A dark band wraps round the nose of a pool robot's shell and frames its status light. It is there for looks, but it also closes a window in the shell.

Datum: y from the front axle, forward positive; z from the pool floor.

- Window: z 176 to 201.5, round the nose and back to y −75 on both sides. Its lower rear corners are cut off on a slant, with a 7 mm radius.
- Shell surface: nose at y 43 at z 172, and at y 14 at z 212.
- A sill at z 176 carries the band. A lip on it stands 4.1 mm under the shell's surface.
- Light housing in the middle: 128 mm wide at z 180.5, 148 mm at z 201.4.
- Seven coloured dashes and a bar cross the top edge at each front corner, from z 195 up. The dashes are 5.4 mm wide, and their faces lie 0.7 mm under the shell's surface.
- Sun, chlorine, knocks against pool walls.
- 30,000 a year.

Everything round the band is given, so the choices left are its depth, its thickness and how it is held.

Its face lies 1.4 mm under the shell's surface. The shell's edge then takes the scrapes, and the dashes stand 0.7 mm proud of the band. Its back lies 4 mm under the surface, just ahead of the sill's lip, which leaves a wall of about 2.6 mm at the nose. At the front corners and along the sides, where the program's level insets cut a leaning wall, it is about 2.2 mm.

ASA keeps its colour in the sun and can be glued to the shell. One injection moulding wraps the whole nose, so no joint shows at the front. The cavity forms the face and the notches, and shuts on the core along the leaning back.

The edge keeps 0.1 to 0.2 mm from the window. The opening for the light is open at the top and has 0.1 mm of play round the housing. The notches for the dashes are open at the top too, so the coloured pieces drop in from above before the band goes into the shell.

CAD program (CadQuery, mm):

```python
"""Visor."""

import cadquery as cq

DRAFT = 1
SKIRT = 146
SHELL_ROWS = (
    (SKIRT, ((0, 63), (60, 60), (108, 52), (134, 39), (146, 11), (150, -50), (151, -140), (149, -230), (146, -290), (139, -316), (122, -330), (70, -338), (0, -341))),
    (172, ((0, 43), (57, 40), (101, 32), (125, 19), (137, -7), (144, -60), (146, -144), (144, -229), (140, -284), (132, -311), (115, -326), (66, -334), (0, -337))),
    (212, ((0, 14), (50, 11), (84, 4), (103, -8), (114, -30), (123, -73), (128, -150), (128, -225), (123, -272), (114, -298), (97, -316), (57, -327), (0, -330))),
)
RIM = SHELL_ROWS[-1][1]
VISOR_LOW, VISOR_TOP, VISOR_END, VISOR_SLANT, VISOR_CORNER, VISOR_SUNK, VISOR_BACK = 176, 201.5, -75, 13, 7, 1.4, 4
ACCENT_LOW = 195
DASHES = 7
DASH_PITCH = 9.7
DASH = 5.4
DASH_FROM = 93.5
DASH_TURN = 50
GLUE = 0.1
LIGHT_HALF = 74
LIGHT_LOW_HALF = 64
LIGHT_LOW = 180.5
LIGHT_BACK = 0.5


def contour(points, z, inset=0, lean=0):
    """The right half of a smooth outline; lean deepens the inset where a wall slopes toward the nose."""
    spots, moved = [cq.Vector(x, y, z) for x, y in points], []
    for k, p in enumerate(spots):
        if p.x == 0:
            way = cq.Vector(1 if k == 0 else -1, 0, 0)
        else:
            legs = [p - spots[k - 1], spots[k + 1] - p]
            way = sum((leg * (1 / leg.Length ** 2) for leg in legs), cq.Vector()).normalized()
        moved.append(p - cq.Vector(-way.y, way.x, 0) * (inset * (1 + lean * max(way.x, 0) ** 2)))
    return cq.Edge.makeSpline(moved, tangents=[cq.Vector(1, 0, 0), cq.Vector(-1, 0, 0)])


def skin(inset=0):
    """The shell's side, all round."""
    rights = [contour(points, z, inset, 0.25) for z, points in SHELL_ROWS]
    wires = [cq.Wire.assembleEdges([right, right.mirror("YZ")]) for right in rights]
    return cq.Workplane(obj=cq.Solid.makeLoft(wires))


def visor_window(gap=0):
    end, low, top = VISOR_END + 2 * gap, VISOR_LOW + gap, VISOR_TOP - 2 * gap
    return (
        cq.Workplane("YZ", origin=(-200, 0, 0))
        .polyline([(end, top), (end, ACCENT_LOW), (end + VISOR_SLANT, low), (90, low), (90, top)])
        .close()
        .extrude(400)
        .edges(cq.selectors.NearestToPointSelector((0, end + VISOR_SLANT, low)))
        .fillet(VISOR_CORNER)
    )


def light_prism(grow):
    """The light's outline, drawn forward from its back."""
    outline = cq.Wire.makePolygon(
        [
            cq.Vector(-LIGHT_LOW_HALF, LIGHT_BACK, LIGHT_LOW),
            cq.Vector(LIGHT_LOW_HALF, LIGHT_BACK, LIGHT_LOW),
            cq.Vector(LIGHT_HALF, LIGHT_BACK, VISOR_TOP - 0.1),
            cq.Vector(-LIGHT_HALF, LIGHT_BACK, VISOR_TOP - 0.1),
        ],
        close=True,
    )
    outline = outline.fillet2D(6, cq.Workplane(obj=outline).vertices("<Z").vals())
    outline = outline.offset2D(grow, "intersection")[0]
    return cq.Workplane(obj=cq.Solid.extrudeLinear(outline, [], cq.Vector(0, 45, 0), 0.5))


def accent_blocks(grow):
    """The dashes and the bar, as blocks that fan out through the right front corner."""
    line = contour(RIM, 0, -8)
    low, top = ACCENT_LOW - grow, VISOR_TOP - 0.2 + 5 * grow
    sizes = [(DASH, -13)] * DASHES + [(80, -60)]
    return [
        cq.Workplane("XY", origin=(wide / 2, (back + 10) / 2, low))
        .rect(wide + 2 * grow, 10 - back)
        .extrude(top - low, taper=-DRAFT)
        .rotate((0, 0, 0), (0, 0, 1), -DASH_TURN * k / DASHES)
        .translate(line.positionAt((DASH_FROM + k * DASH_PITCH) / line.Length()))
        for k, (wide, back) in enumerate(sizes)
    ]


visor = skin(VISOR_SUNK).intersect(visor_window(0.1))
visor = visor.cut(skin(VISOR_BACK))
visor = visor.cut(light_prism(GLUE))
for notch in accent_blocks(0.1):
    visor = visor.cut(notch).cut(notch.mirror("YZ"))

result = visor
```
